On a stand-on scooter each of the rider's shoes rests on a pad like this one, on top of a rigid, flat tread plate. The plate will take its outline from the pad.

- Grips a wet sole, and stays put when the rider leans forwards or back.
- Flat deck room for each pad, measured from the wheels' axle (x forward) and the scooter's middle line (y): x −117 to 79, y 40 to 164.
- One pattern for left and right.
- Takes 1,180 N, a 120 kg rider on one foot.
- Rain, sun, grit.
- 40,000 a year.

EPDM stands sun and rain. The pad is flat, so it is cut from 3 mm sheet with a steel-rule die, which gives any outline cheaply but no moulded pattern; a pattern has to come with the sheet. On a smooth top water would stay as a film under a wet sole, and the shoe could slide on it, so the sheet has a fine-ribbed top. It is 3 mm thick over the ribs, with grooves 1 mm wide and 1 mm deep every 3 mm. They hold as much water as a film 0.3 mm thick, and let the rest out at the pad's sides. The sheet is cut so that the ribs run across the scooter, against a shoe that slides forwards or back.

The pad is 108 mm wide and 193 mm long, nearly the whole length of the flat room. The toe end is straight and the heel end tapers to a blunt point. Corners are rounded at 22 to 25 mm, since a sharp corner of a bonded sheet is the first to lift. The outline is symmetrical about its own length, so one die serves both feet.

The rib tops are 12,800 of its 19,000 mm². Even over half of them, 1,180 N is only 0.18 MPa, so 3 mm of rubber hardly sinks and the rider feels the plate's tilt directly.

The model, in build123d:

```python
"""Foot pad. x runs forward from the wheels' axle, y from the pad's own middle, which lies 109 from the scooter's middle line, and z up from the tread plate."""

from build123d import *

pad_w = 108
pad_t = 3
pad_heel = -119
pad_shoulder = -86
pad_toe = 78
rib_pitch = 3
groove_w = 1
groove_depth = 1


def pad_plan(grow=0.0):
    with BuildSketch() as plan:
        half = pad_w / 2
        with BuildLine():
            Polyline((pad_toe, half), (pad_shoulder, half), (pad_heel, 0), (pad_shoulder, -half), (pad_toe, -half), close=True)
        make_face()
        fillet(plan.vertices().group_by(Axis.X)[-1], 25)
        fillet(plan.vertices().filter_by(lambda v: v.X < 0), 22)
        if grow:
            offset(amount=grow)
    return plan.sketch


with BuildPart() as pad:
    extrude(pad_plan(), amount=pad_t)
    # The sheet's grooves run across the scooter and drain at the pad's sides
    with Locations(*[(pad_toe - k * rib_pitch, 0, pad_t) for k in range(1, (pad_toe - pad_heel) // rib_pitch)]):
        Box(groove_w, pad_w + 2, 2 * groove_depth, align=(Align.MIN, Align.CENTER, Align.CENTER), mode=Mode.SUBTRACT)

result = pad.part
```
